Where a landing leg of a spraying drone meets its skid, a fitting has to hold both. Each is a 20 mm aluminium tube, and their axes cross at right angles; from that crossing the leg's end stands 10.5 mm up its own axis. The skid passes straight through, and the ground lies 12.8 mm below its axis. As the leg leans 19 degrees from upright, the fitting meets the ground at that angle. Hard landings put 400 N through it, and it scrapes over stones and stubble. Both tubes must be replaceable with a hand key. Production is 12,000 a year.

One set of screws should grip both tubes. The fitting is a strap 40 mm long that passes under the skid and rises as two cheeks round the leg, up to 46 mm above the skid's axis. A 1.6 mm slit parts the cheeks all the way up. Three M3 screws across it pull the strap tight on the skid and the cheeks on the leg; their nuts sit in hexagonal pockets, so one key is enough.

The leg stands on a ledge at 10.5 mm, 0.5 mm clear of the skid, and is held over 35.5 mm.

Below, the strap is round and unbroken, 25.6 mm across. It therefore touches the ground at the same height whatever the lean, with 2.8 mm of plastic between skid and stones. PA6-GF30 is strong enough for the clamping, and moulding forms both bores, slit and pockets in one shot.

CAD program (FreeCAD, mm):

```python
"""Skid tee. A strap round the skid whose two cheeks close on the leg."""

import math
import FreeCAD as App
import Part
from FreeCAD import Vector

M3_CLEAR = 3.4
M3_POCKET = 5.7  # across the flats of a nut pocket
LEG_D = 20
SKID_Z = 12.8
FITTING_D, SLIT, EAR_R, EAR_D, EAR_W, EAR_NUT = 25, 1.6, 15.5, 9.4, 7, 4
LEG_FOOT = 10.5
TEE_L, TEE_H = 40, 46
TEE_EARS = [(-EAR_R, 15.5), (EAR_R, 15.5), (EAR_R, 40)]
X, Y, Z = Vector(1, 0, 0), Vector(0, 1, 0), Vector(0, 0, 1)


def tan(angle):
    return math.tan(math.radians(angle))


def inset(corners, by):
    """An anticlockwise outline with each side moved inward."""
    corners = [Vector(*c) for c in corners]
    normals = [Z.cross((b - a).normalize()) for a, b in zip(corners, corners[1:] + corners[:1])]
    return [c + (m + n) * (by / (1 + m.dot(n))) for c, m, n in zip(corners, normals[-1:] + normals, normals)]


def outline(corners):
    return Part.Face(Part.makePolygon(corners + corners[:1]))


def drafted(corners, height, draft):
    """A prism that narrows by its draft from its base to its top."""
    a = inset(corners, 0)
    b = [c + Z * height for c in inset(corners, height * tan(draft))]
    sides = [[a[i - 1], a[i], b[i], b[i - 1]] for i in range(len(a))]
    return Part.Solid(Part.Shell([outline(face) for face in [a, *sides, b]]))


def turned(profile):
    """Revolves a profile of (diameter, position along the axis)."""
    return outline([Vector(0, d / 2, s) for d, s in profile]).revolve(Vector(0, 0, 0), Z, 360)


def hexagon(at, flats, length, draft):
    """A six-sided prism along X, with corners above and below its centre."""
    wires = []
    for x, apothem in ((0, flats / 2), (length, flats / 2 - length * tan(draft))):
        r = apothem / math.cos(math.radians(30))
        angles = [math.radians(60 * i) for i in range(6)]
        corners = [at + Vector(x, r * math.sin(a), r * math.cos(a)) for a in angles]
        wires.append(Part.makePolygon(corners + corners[:1]))
    return Part.makeLoft(wires, True, True)


def pinch_ears(centres):
    """Ears for screws across a slit, with the nut's pocket on the far side."""
    ears, holes = [], []
    for at in centres:
        for side in (1, -1):
            way = X * side
            ears.append(Part.makeCone(EAR_D / 2, EAR_D / 2 - EAR_W * tan(1), EAR_W, at, way))
            # a web ties each ear to the tube
            web = drafted([(0, 0.3 - EAR_D / 2, 0), (7, -EAR_D / 2 - 1, 0), (7, EAR_D / 2 + 1, 0), (0, EAR_D / 2 - 0.3, 0)], EAR_NUT - 0.2, 1)
            inward = Vector(0, -at.y, 0).normalize()
            web.Placement = App.Placement(at, App.Rotation(inward, way.cross(inward), way, "ZXY"))
            ears.append(web)
        holes.append(Part.makeCylinder(M3_CLEAR / 2, 2 * EAR_W, at - X * EAR_W, X))
        holes.append(hexagon(at - X * EAR_W, M3_POCKET + 0.1, EAR_W - EAR_NUT, 1))
    return ears, holes


skid = Part.makeCylinder(SKID_Z, TEE_L, Vector(0, -TEE_L / 2, 0), Y)
tube = turned([(0, 0), (FITTING_D, 0), (FITTING_D, TEE_H), (0, TEE_H)])
ears, holes = pinch_ears([Vector(0, *at) for at in TEE_EARS])
tee = skid.fuse(tube).multiFuse(ears)

skid_bore = Part.makeCylinder(LEG_D / 2, 2 * TEE_L, Vector(0, -TEE_L, 0), Y)
leg_bore = turned([(0, 0), (LEG_D - 1.4, 0), (LEG_D - 1.2, LEG_FOOT), (LEG_D, LEG_FOOT), (LEG_D, TEE_H - 0.6), (LEG_D + 1.2, TEE_H), (0, TEE_H)])
slit = Part.makeBox(SLIT, 2 * TEE_L, TEE_H, Vector(-SLIT / 2, -TEE_L, 0))
for tool in [*holes, skid_bore, leg_bore, slit]:
    tee = tee.cut(tool)

result = tee.removeSplitter()
Part.show(result)
```
